At toe-off a robot's whole weight, 23 N upward, comes onto a bush in front of its ankle. This part carries that bush on the ankle's pitch servo.

The two ankle axes cross at the datum: pitch along x, roll along y (forward), z up, in mm. The servo's case front is at y 12.25. Tabs at both sides reach y 16, with outer faces at x ±16 and M2 nuts behind holes at y 13.5, z 8 and 24. The arms of the ankle's U frame swing past with their inner faces at x ±20.5.

The bush, 8 across, stands on a face at y 20.2 on the roll axis and reaches y 24.3, where a flange 11 across adds 1.2, to y 25.5. An M3 x 10 screw holds it, with its tip at y 12.9. Make two a year.

The bush sits below the servo's tabs, so a 3 mm plate runs from a rounded end on the roll axis up to an ear at each side. Resin printing makes plate, ears and boss in one.

The load acts at about y 22, some 9 mm ahead of the screws: 23 × 9 = 207 N·mm. Over holes 16 mm apart that is 13 N, shared by two ears.

Room at the sides is short. The ears pass over the tabs with 0.2 mm of play in all and are 2.2 mm thick, so their outside is at x ±18.3. A 1.6 mm screw head then still clears the U frame's arms by 0.6 mm. Lead-ins help the ears over the tabs.

The boss for the bush is 10 mm across. It runs back to y 12.6, just short of the servo's case, and holds a steel M3 nut in a pocket there.

The part in CadQuery (millimetres):

```python
"""Ankle pivot. In front of the ankle's pitch servo, it carries the second bearing of the roll axis: a foot straddles the horn and this pivot's bush"""

import math

import cadquery as cq

AX_HALF = 16
AX_FLANGE = 16
AX_ROW = 13.5
AX_ROWS = (-8, -16, -24, -32)
AX_TAB = 7
AX_BOSS = 20.2
AX_BOSS_D = 10
M2_HOLE = 2.2
M3_HOLE = 3.3
NUTS = {2: (4, 1.6), 2.5: (5, 2), 3: (5.5, 2.4)}  # ISO 4032
PLAY = 0.2
NUT_PLAY = 0.1
LEAD_IN = 0.5
AX_STRADDLE = AX_FLANGE + PLAY / 2
WALL = 3
IDLER_NUT_TOP = 15.5
PIVOT_EAR, PIVOT_SPAN, PIVOT_END = 2.2, (4, 28), 6.5  # the ankle roll's front pivot


def mirrored(points):
    """The right half of an outline, closed by its mirror image."""
    return [*points, *[(-x, y) for x, y in reversed(points)]]


def hexagon(size, depth, y):
    """The pocket for a nut, with its corners along x."""
    across_corners = (NUTS[size][0] + NUT_PLAY) / math.cos(math.pi / 6)
    return cq.Workplane("XZ", origin=(0, y, 0)).polygon(6, across_corners).extrude(-depth)


(low, high), outside, behind = PIVOT_SPAN, AX_STRADDLE + PIVOT_EAR, AX_HALF + PLAY
edge, back = AX_ROW - AX_TAB / 2, IDLER_NUT_TOP - NUTS[3][1] - LEAD_IN

plate = (
    cq.Workplane("XZ", origin=(0, behind, 0))
    .polyline(mirrored([(PIVOT_END, -PIVOT_END / 2), (outside, low), (outside, high)]))
    .close()
    .extrude(-WALL)
)
end = cq.Workplane("XZ", origin=(0, behind, 0)).circle(PIVOT_END).extrude(-WALL)

mouth = (
    cq.Workplane("XY", origin=(0, 0, low))
    .polyline([(AX_STRADDLE, edge), (AX_STRADDLE + LEAD_IN, edge), (AX_STRADDLE, edge + LEAD_IN)])
    .close()
    .extrude(high - low)
)
ear = (
    cq.Workplane("YZ", origin=(AX_STRADDLE, 0, 0))
    .polyline([(behind, low), (behind, high), (edge, high), (edge, low + WALL), (edge + WALL, low)])
    .close()
    .extrude(PIVOT_EAR)
    .cut(mouth)
)
screws = (
    cq.Workplane("YZ")
    .pushPoints([(AX_ROW, -row) for row in AX_ROWS[0:3:2]])
    .circle(M2_HOLE / 2)
    .extrude(outside, both=True)
)

seat = cq.Workplane("XZ", origin=(0, back, 0))
boss = seat.circle(AX_BOSS_D / 2).extrude(back - AX_BOSS)
bore = cq.Workplane("XZ", origin=(0, back, 0)).circle(M3_HOLE / 2).extrude(back - AX_BOSS)

pivot = (
    plate.union(end)
    .union(ear)
    .union(ear.mirror("YZ"))
    .cut(screws)
    .union(boss)
    .cut(bore)
    .cut(hexagon(3, IDLER_NUT_TOP - back, back))
)

result = pivot
```
